This ring holds the magnets of a small outer-rotor motor and closes their magnetic circuit. Datum: the rear end of the magnets, forward positive.

- Magnets: 28 with alternating poles, 4.5 wide, 10 long, glued in; their outer faces lie on a 53.15 circle. Flux density in them is about 0.9 T.
- An aluminium hub carries the ring from the front: rim 54.68 js7, from 10 to 12.7. It must hold without turning at 0.7 N m peak, hot or cold.
- The housing round it is 57.6 across, and its floor lies 0.4 behind the datum.
- Speed up to 2,664 rpm. The magnets must run true to the hub, as the air gap is 0.4.
- Closed, dry housing.
- 1,500 a year.

Closing the magnetic circuit calls for plain magnetic steel, so the ring is C45, turned from tube.

Half of each magnet's flux, from 2.25 mm of width, passes through the wall. At 1.5 mm the wall carries 0.9 × 2.25 / 1.5 = 1.35 T, still below saturation. The outside is then 56.2, which leaves 0.7 to the housing all round.

The bore is 53.2, with 0.05 on the diameter for glue. At 10 mm it steps out to a seat of 54.6 H7, 2.7 long, for the hub. The press is 0.035 to 0.095, and it tightens with heat because aluminium grows more than steel; 40 degrees of cooling takes off only 0.026. The seat leaves a 0.8 wall.

Both bores are cut in one chucking, so the magnets run true to the hub. A 0.3 chamfer at the rear leads the magnets in. The steel would rust before assembly, so it gets 5 µm of zinc, with the fits masked.

The model, in FreeCAD:

```python
"""Rotor yoke."""

import FreeCAD as App
import Part
from FreeCAD import Vector

LEAD_IN = 0.3
BREAK = 0.15
STATOR_D = 50
STACK_H = 10
AIR_GAP = 0.4
MAGNET_T = 1.2
YOKE_BORE, YOKE_WALL = STATOR_D + 2 * (AIR_GAP + MAGNET_T), 1.5
HUB_D = 54.6
HUB_T = 2.7


def half_section(*corners):
    """Corners (diameter, z) or (diameter, z, chamfer) of a turned piece, as points on the XZ plane."""
    spots, points = [Vector(c[0] / 2, 0, c[1]) for c in corners], []
    for k, (corner, spot) in enumerate(zip(corners, spots)):
        neighbours = (spots[k - 1], spots[(k + 1) % len(spots)])
        points += [spot + (n - spot).normalize() * corner[2] for n in neighbours] if len(corner) > 2 else [spot]
    return points


def turned(section):
    """A half section, revolved about z."""
    face = Part.Face(Part.makePolygon(section + section[:1]))
    return face.revolve(Vector(0, 0, 0), Vector(0, 0, 1), 360)


YOKE_D, YOKE_L = YOKE_BORE + 2 * YOKE_WALL, STACK_H + HUB_T
YOKE_SECTION = half_section((YOKE_BORE, 0, LEAD_IN), (YOKE_D, 0, BREAK), (YOKE_D, YOKE_L, BREAK), (HUB_D, YOKE_L, BREAK), (HUB_D, STACK_H), (YOKE_BORE, STACK_H))

yoke = turned(YOKE_SECTION)

result = yoke
Part.show(result)
```
